- End piece of a sliding outrigger beam. It fills the gap in the cart's skirt when stowed, gives the hand a hold to draw the beam out, and stops the swinging leg.
- Datum: the beam's centreline at its outer end; y sideways, z up.
- Beam: steel tube 30 wide, 50 high, 2 mm wall, open underneath.
- Gap in the skirt: y = −19 to 27, from z = 77 downward. The part passes through it.
- Leg: 24.6 wide, 20 thick, pivoted 20.3 inside the beam's end at z = 0. It must stop at 20° past plumb, leaning outward.
- Foot load: 1,000 N upward, 50 mm outboard of the pivot.
- Indoors, kicked now and then. 240 a year.

Three jobs fall to one flat plate across the beam's end, laser cut from 3 mm mild steel so that it can be welded to the beam.

The lower edge is the leg's stop. With the leg at 20°, its outer face crosses the plane of the beam's end 26.5 mm below the centreline, so the plate ends there, just 1.5 mm under the beam. The edge meets the leg 32 mm from its pivot, and takes 1,000 × 50 / 32, about 1.6 kN. The leg pushes the plate away from the beam, and the welds to the beam's side walls hold it close to both sides of the leg, so it has only 26 mm to span.

The plate is 33 mm wide and rises to z = 75, which leaves 2 mm at the top of the gap. I set it off centre: 1 mm from one side of the gap and 12 mm from the other. A finger goes in there and hooks behind the part that stands above the beam, but 12 mm alone is too narrow: a man's finger is up to about 20 mm wide. So above z = 30 the plate's edge on that side is cut back from y = 15 to y = 5. That opens the slot to 22 mm and leaves 23 mm of plate to hook behind.

The part in FreeCAD (millimetres):

```python
"""Foot cover."""

import FreeCAD as App
import Part
from FreeCAD import Vector

HALF_WIDTH = 183
SKIRT_Z = 112
SHEET = 1.5
PLATE = 3
INNER = HALF_WIDTH - SHEET
FLOOR_T = 6
FLOOR_Z = SKIRT_Z + SHEET + FLOOR_T
FOOT_GAP_TOP = 224
SLEEVE = (35, 55)
BEAM = (30, 50)
BEAM_X = (-170, INNER - PLATE)
COVER_FRONT, COVER_DROP, COVER_GAP, RIG_Z = 18, 26.5, 2, FLOOR_Z + SLEEVE[1] / 2
FINGER_Y, FINGER_Z = 5, 30  # the edge is cut back to this y above this z, so that a finger passes


def make_foot_cover():
    """Welded on the beam's end. Its upper part is for a finger to hook behind, and its lower edge stops the leg.

    x is measured from the middle of the cart, so the beam's end, the brief's datum, lies at x = 178.5; y and z are as in the brief."""
    side, top = BEAM[0] / 2, FOOT_GAP_TOP - COVER_GAP - RIG_Z
    corners = [(-COVER_FRONT, -COVER_DROP), (side, -COVER_DROP), (side, FINGER_Z), (FINGER_Y, FINGER_Z), (FINGER_Y, top), (-COVER_FRONT, top)]
    points = [Vector(BEAM_X[1], y, z) for y, z in corners]
    cover = Part.Face(Part.makePolygon(points + points[:1])).extrude(Vector(PLATE, 0, 0))
    corner_edges = [e for e in cover.Edges if e.BoundBox.XLength > PLATE / 2]
    return cover.makeFillet(2, corner_edges)


result = make_foot_cover()
Part.show(result)
```
